A slit steel tube on a prosthetic leg must be squeezed onto the ankle's neck, so that the foot neither turns nor slips off. The clinician loosens and tightens it with one hex key while aligning the leg. 200 a year, worn outdoors.

The tube is 32 mm outside, with a 1.5 mm slit at the rear. Measure down from a small bead on the tube, which the part sits against. The tube ends at 11.8 mm. Below it the neck widens, to a radius of 15.6 mm at a depth of 15 mm, and the housing's roof follows at 19.8 mm. The squeeze needed is about 5 kN. Keep it slim, since it sits under a trouser leg, and keep whatever closes it within the tube's width, so that it doesn't catch cloth.

The part is a slit ring with one ear at the rear, over the tube's own slit, closed by an M5 screw. At 5 N m the screw pulls 5 / (0.2 × 0.005) = 5 kN.

The ring is only 2 mm thick and 15 mm high. The pocket for the screw's head nips it slightly, to about 28.6 mm², so the pull gives some 175 MPa. 7075-T6 carries that, with reserve for the bending beside the ear, and it is milled from plate and anodised.

The top 11.8 mm grip the tube; the rest clears the widening neck by about 0.4 mm. The ear is 15 mm wide and reaches 26.5 mm from the axis, with a 2 mm slit. The screw's head is sunk 3 mm into a pocket and stands 2 mm out of the ear; its end finishes level with the far side. Both stay well within the tube's width. Outer edges are broken by 0.5 mm.

The model, in CadQuery:

```python
"""Collar. z = 0 is its lower end; the upper end, at z = 15, sits against the bead. The ear points to -X, the rear."""

import cadquery as cq

COLLAR_D, COLLAR_H, COLLAR_EDGE, COLLAR_EAR, COLLAR_EAR_W, COLLAR_EAR_R, COLLAR_SLIT, COLLAR_SCREW = 36, 15, 0.5, 26.5, 15, 4, 2, 21.5
COLLAR_SEAT, COLLAR_HEAD_ROOM, COLLAR_LEAD_IN = 4.5, 9, 0.4
RECEIVER_D = 32

ear = (
    cq.Workplane("XY")
    .center(-COLLAR_EAR / 2, 0)
    .rect(COLLAR_EAR, COLLAR_EAR_W)
    .extrude(COLLAR_H)
    .edges("|Z")
    .fillet(COLLAR_EAR_R)
)

# The ear meets the ring between x = -17 and x = -16
collar = (
    cq.Workplane("XY")
    .circle(COLLAR_D / 2)
    .extrude(COLLAR_H)
    .union(ear)
    .edges("|Z")
    .edges(cq.selectors.BoxSelector((-17, -COLLAR_EAR_W, 0), (-16, COLLAR_EAR_W, COLLAR_H)))
    .fillet(3.2)
    .faces("|Z")
    .edges()
    .chamfer(COLLAR_EDGE)
)

collar = collar.cut(cq.Workplane("XY").circle(RECEIVER_D / 2).extrude(COLLAR_H))
collar = (
    collar.faces(">Z")
    .edges("%CIRCLE")
    .filter(lambda edge: abs(edge.radius() - RECEIVER_D / 2) < 0.01)
    .chamfer(COLLAR_LEAD_IN)
)

slit = cq.Workplane("XY").center(-COLLAR_EAR / 2, 0).rect(COLLAR_EAR, COLLAR_SLIT).extrude(COLLAR_H)
head_room = (
    cq.Workplane("XZ")
    .workplane(offset=COLLAR_SEAT)
    .center(-COLLAR_SCREW - COLLAR_HEAD_ROOM / 2, COLLAR_H / 2)
    .slot2D(2 * COLLAR_HEAD_ROOM, COLLAR_HEAD_ROOM)
    .extrude(COLLAR_EAR_W)
)
screw = cq.Workplane("XZ").center(-COLLAR_SCREW, COLLAR_H / 2)
clearance = screw.circle(5.5 / 2).extrude(COLLAR_EAR_W, combine=False)
thread = screw.circle(5 / 2).extrude(-COLLAR_EAR_W, combine=False)

result = collar.cut(slit).cut(head_room).cut(clearance).cut(thread)
```
